This part forms the sides and forearm rest of a table-top therapy machine's box, open below; 300 are needed a year. Measured from the rear end, the underside and the middle, 2.5 mm end walls close the box at 0 and 230 mm, and its sides stand 60 mm out. A strap bracket sits on each side on M4 screws at 85 and 145 mm along, 102.5 mm up. One side also holds, 25.5 mm along, an 8 mm threaded socket 21 mm up, a 20 mm snap-in switch 44 mm up (its key, 1.8 wide and 0.7 high, points to the rear) and a 6 mm lamp 65 mm up. Inside, a drive unit reaches 92.5 mm up on the middle line. Forearms up to 90 mm wide lie on top, roughly level with a hand rest 103 mm up, and patients lean there with 150 N.

The part must cradle an arm, clear the drive and carry panel fittings. One 1.2 mm DC01 sheet does all three: it is laser cut flat with its holes, the trough is rolled, and both ridges are folded. It is 225 mm long, so it fits between the end walls.

The trough has a 66 mm radius. Its lowest point is 97 mm up, which leaves about 3 mm between its underside and the drive and room for a pad below the hand rest's level. The ridges rise to 124 mm, making the trough 27 mm deep, and their 4.5 mm outer radius leaves no sharp edge under the arm.

The strap holes are 5.4 mm, for self-clinching M4 nuts, because 1.2 mm is too thin for a useful thread. The panel holes are 8.4, 20.2 and 6.4 mm, which allows for powder coating. A notch beside the switch hole takes its key and stops it turning.

The part in build123d (millimetres):

```python
"""Shell."""

from math import cos, radians, sin, tan
from build123d import *

BOX_L, BOX_W, BOX_H = 230, 120, 124
SHEET, WALL = 1.2, 2.5  # the end walls take the actuator's push
RIDGE_R = 4.5
TROUGH_R, TROUGH_ANGLE = 66, 50
CONTROL_X = 25.5
SOCKET_Z, SWITCH_Z, LAMP_Z = 21, 44, 65
SOCKET_D, SWITCH_D, LAMP_D = 8, 20, 6  # panel threads and cut-out
SWITCH_KEY_W, SWITCH_KEY_H = 1.8, 0.7  # keeps the rocker from turning
PANEL_PLAY = 0.4  # before coating
CLINCH_HOLE = 5.4  # for self-clinching M4 nuts
STRAP_SCREW_PITCH, STRAP_SCREW_Z = 60, 102.5
SIDE = BOX_W / 2
INSIDE = SIDE - SHEET
TROUGH_FLAT = (SIDE - RIDGE_R - (TROUGH_R + RIDGE_R) * sin(radians(TROUGH_ANGLE))) / cos(radians(TROUGH_ANGLE))
TROUGH_Z = BOX_H - (TROUGH_R + RIDGE_R) * (1 - cos(radians(TROUGH_ANGLE))) - TROUGH_FLAT * sin(radians(TROUGH_ANGLE))
STRAP_SCREWS = [BOX_L / 2 + s * STRAP_SCREW_PITCH / 2 for s in (-1, 1)]


def rounded(corners, close=False):
    """A line through corners (x, y, radius), each rounded by its own radius."""
    points = [Vector(c[0], c[1]) for c in corners]
    spans = []
    for n, (point, corner) in enumerate(zip(points, corners)):
        if len(corner) < 3:
            spans.append((point,))
            continue
        back, on = (points[n - 1] - point).normalized(), (points[(n + 1) % len(points)] - point).normalized()
        half = radians(back.get_angle(on)) / 2
        reach, bulge = corner[2] / tan(half), corner[2] / sin(half) - corner[2]
        spans.append((point + back * reach, point + (back + on).normalized() * bulge, point + on * reach))
    edges = []
    for n, span in enumerate(spans):
        if len(span) == 3:
            edges.append(Edge.make_three_point_arc(*span))
        if close or n + 1 < len(spans):
            edges.append(Edge.make_line(span[-1], spans[(n + 1) % len(spans)][0]))
    return edges


def both_sides(half):
    """Corners of the right half, after their mirror image."""
    return [(-c[0], *c[1:]) for c in half[::-1] if c[0]] + list(half)


def strip(line, thickness, aside=0):
    """Section of a bent sheet or tape about its middle line."""
    flanks = []
    for way in (aside + thickness / 2, aside - thickness / 2):
        spots = [[e @ f + (e % f).rotate(Axis.Z, 90) * way for f in (0, 0.5, 1)] for e in line]
        flanks.append([Edge.make_line(p[0], p[2]) if e.geom_type == GeomType.LINE else Edge.make_three_point_arc(*p) for e, p in zip(line, spots)])
    left, right = flanks
    face = Face(Wire([*left, Edge.make_line(left[-1] @ 1, right[-1] @ 1), *right, Edge.make_line(right[0] @ 0, left[0] @ 0)]))
    return face if face.normal_at().Z > 0 else -face


def box_corners(depth, bottom):
    """Sides, ridges and trough, so far under the outer skin."""
    y, slope = SIDE - depth, tan(radians(TROUGH_ANGLE))
    valley = TROUGH_Z + TROUGH_R - (TROUGH_R + depth) / cos(radians(TROUGH_ANGLE))
    return both_sides([(0, valley, TROUGH_R + depth), (y, valley + y * slope, RIDGE_R - depth), (y, bottom)])


def shell_line():
    return rounded(box_corners(SHEET / 2, 0))


with BuildPart() as shell:
    with BuildSketch(Plane.YZ.offset(WALL)):
        add(strip(shell_line(), SHEET))
    extrude(amount=BOX_L - 2 * WALL)
    with BuildSketch(Plane.XZ.offset(SIDE), Plane.XZ.offset(-INSIDE)):
        with Locations(*[(x, STRAP_SCREW_Z) for x in STRAP_SCREWS]):
            Circle(CLINCH_HOLE / 2)
    extrude(amount=-SHEET, mode=Mode.SUBTRACT)
    with BuildSketch(Plane.XZ.offset(SIDE)):
        for z, d in ((SOCKET_Z, SOCKET_D + PANEL_PLAY), (SWITCH_Z, SWITCH_D + PANEL_PLAY / 2), (LAMP_Z, LAMP_D + PANEL_PLAY)):
            with Locations((CONTROL_X, z)):
                Circle(d / 2)
        with Locations((CONTROL_X, SWITCH_Z)):
            Rectangle(SWITCH_D / 2 + SWITCH_KEY_H + PANEL_PLAY / 2, SWITCH_KEY_W + PANEL_PLAY, align=(Align.MAX, Align.CENTER))
    extrude(amount=-SHEET, mode=Mode.SUBTRACT)

result = shell.part
```
